A thumb latch holds the dust bin in the rear of a cleaning robot. It rides on the bin. Datum: body centre at floor level, y to the rear.

- Catch on the robot: front face y 135.4, |x| up to 20, lower edge z 60.4. The bin slides in toward −y and must latch by itself.
- A gasket pushes the bin rearward with 19 N.
- Guide in the bin: 5.8 mm hole at (0, 138), z 22 to 30, with a 10 mm recess below it.
- A spring, 8.2 mm outside, stands on the guide at z 30 and gives 2.5 N at 16 mm length.
- Ribs of the bin, rear faces y 133.15, |x| 14 to 15.4, top z 56.5, can back the latch.
- Thumb notch: 32.9 mm wide at its foot, z 42.7, and 34.8 mm at the top, at the rim, radius 149.7. Travel 3 mm.
- 60,000 a year.

The latch must slide easily in its guide, so it is acetal, moulded in one piece. A thumb plate 32 mm wide lies at z 46 on the spring. A 5.4 mm stem runs down through the guide and takes a 2.6 mm screw from below, with an M3 washer under its head. The washer, 7 mm across, keeps the latch in; the head alone, at 4.9 mm, would slip through the 5.8 mm hole.

Two prongs rise to z 62.4, 2 mm above the catch's edge. Pressed 3 mm, they clear it by 1 mm. Their tops slope at 27 degrees and start below the edge, so the catch pushes them down as the bin goes in.

The gasket's force passes from the bin's ribs through the prongs to the catch. A crowned land on each prong meets its rib at z 55 and takes up the play. Each prong then bends under 9.5 N × 6.2 mm = 59 N mm, or about 11 MPa in its 2 mm plate. A web along the inner edge stiffens it further.

The model, in FreeCAD:

```python
"""Bin latch."""

import FreeCAD as App
import Part
from FreeCAD import Vector
from math import cos, radians, sin, tan

WALL, DRAFT, FINE = 2, 1, 0.6  # moulded wall; draft on walls, and on ribs and deep pockets
PILOT = {2.2: 1.75, 2.6: 2.1, 2.9: 2.3}  # cored holes for thread-forming screws
RIM, HEIGHT = 149.7, 70
BIN_TOP = 60
LATCH_Y = 138
LATCH_Z = 46
LATCH_W = 32
LATCH_SEAT = (22, 30)
PRONG_X, PRONG_Y, PRONG_T = (10.5, 19), (129.6, 135.6), 2.2  # the latch's two prongs, each a web and a back plate
PRONG_TOP, PRONG_RAMP = BIN_TOP + 2.4, 27
LAND_X, LAND_Z, LAND_RISE, LAND_TAPER = (13.6, 17.4), 55, 0.2, 3  # a crowned land on each prong bears on the bin's rib, so that the gasket stays squeezed


def polar(r, bearing, z):
    return Vector(r * sin(radians(bearing)), -r * cos(radians(bearing)), z)


def prism(x0, y0, x1, y1, z0, z1, angle):
    """The rectangle, laid at z0 and extruded to z1; it narrows on the way by the draft angle."""
    d = (z1 - z0) * tan(radians(angle))
    # a wedge narrows along y, so it is made lying down and then stood up
    wedge = Part.makeWedge(x0, z0, -y1, -y1 + d, x0 + d, x1, z1, -y0, -y0 - d, x1 - d)
    return wedge.rotated(Vector(0, 0, 0), Vector(1, 0, 0), 90)


def across(corners, x0, x1):
    """A polygon of (y, z), extruded from x0 to x1."""
    points = [Vector(x0, y, z) for y, z in corners]
    return Part.Face(Part.makePolygon(points + points[:1])).extrude(Vector(x1 - x0, 0, 0))


def cone(d, z0, z1, angle):
    """A round on the latch's screw axis, d across at z0, that widens to z1."""
    r = d / 2
    return Part.makeCone(r, r + (z1 - z0) * tan(radians(angle)), z1 - z0, Vector(0, LATCH_Y, z0))


w, (inner, outer), (front, back) = LATCH_W / 2, PRONG_X, PRONG_Y

plate = Part.makeBox(2 * w, 160 - (back - 1.8), WALL, Vector(-w, back - 1.8, LATCH_Z))
plate = plate.common(Part.makeCylinder(RIM - 0.5, WALL, Vector(0, 0, LATCH_Z)))

web = prism(inner, front, inner + PRONG_T, back, LATCH_Z, HEIGHT, FINE)
back_plate = prism(inner, back - PRONG_T, outer, back, LATCH_Z, HEIGHT, FINE)
hook = across([
    (front, LATCH_Z),
    (back + 1, LATCH_Z),
    (back + 1, PRONG_TOP - 1.6),
    (back - 0.6, PRONG_TOP),
    (front, PRONG_TOP - (back - 0.6 - front) * tan(radians(PRONG_RAMP))),
], -outer - 1, outer + 1)
prong = web.fuse(back_plate).removeSplitter().common(hook)

face = back - PRONG_T
land = across([
    (face, LATCH_Z),
    (back, LATCH_Z),
    (face + LAND_RISE, BIN_TOP),
    (face - LAND_RISE, LAND_Z),
], -outer, outer)
land = land.common(prism(LAND_X[0], back - 2 * PRONG_T, LAND_X[1], back - PRONG_T / 4, LATCH_Z, BIN_TOP, LAND_TAPER))

prong = prong.fuse(land).removeSplitter()
other_prong = prong.mirror(Vector(0, 0, 0), Vector(1, 0, 0))

# curved rib along the rim, drafted on all four sides
rib_z, rib_h = LATCH_Z + WALL, 1.2
inset = rib_h * tan(radians(10))
r0, r1 = RIM - 2.4, RIM - 0.9
rib = Part.makeCone(r1, r1 - inset, rib_h, Vector(0, 0, rib_z))
rib = rib.cut(Part.makeCone(r0, r0 + inset, rib_h, Vector(0, 0, rib_z)))
centre = Vector(0, 0, rib_z)
sector = Part.Face(Part.makePolygon([centre, polar(160, 174.4, rib_z), polar(160, 185.6, rib_z), centre]))
# leaning the sector outwards brings both of its ends in by the inset
rib = rib.common(sector.extrude(Vector(0, inset / sin(radians(5.6)), rib_h)))

post = cone(5.4, LATCH_SEAT[0], LATCH_Z + 1, FINE)

latch = plate.multiFuse([prong, other_prong, rib, post]).removeSplitter()

latch = latch.cut(Part.makeCylinder(PILOT[2.6] / 2, 9, Vector(0, LATCH_Y, LATCH_SEAT[0])))
latch = latch.cut(cone(PILOT[2.6] + 0.3, LATCH_SEAT[0] + 8.5, LATCH_Z + WALL, DRAFT))

result = latch.removeSplitter()
Part.show(result)
```
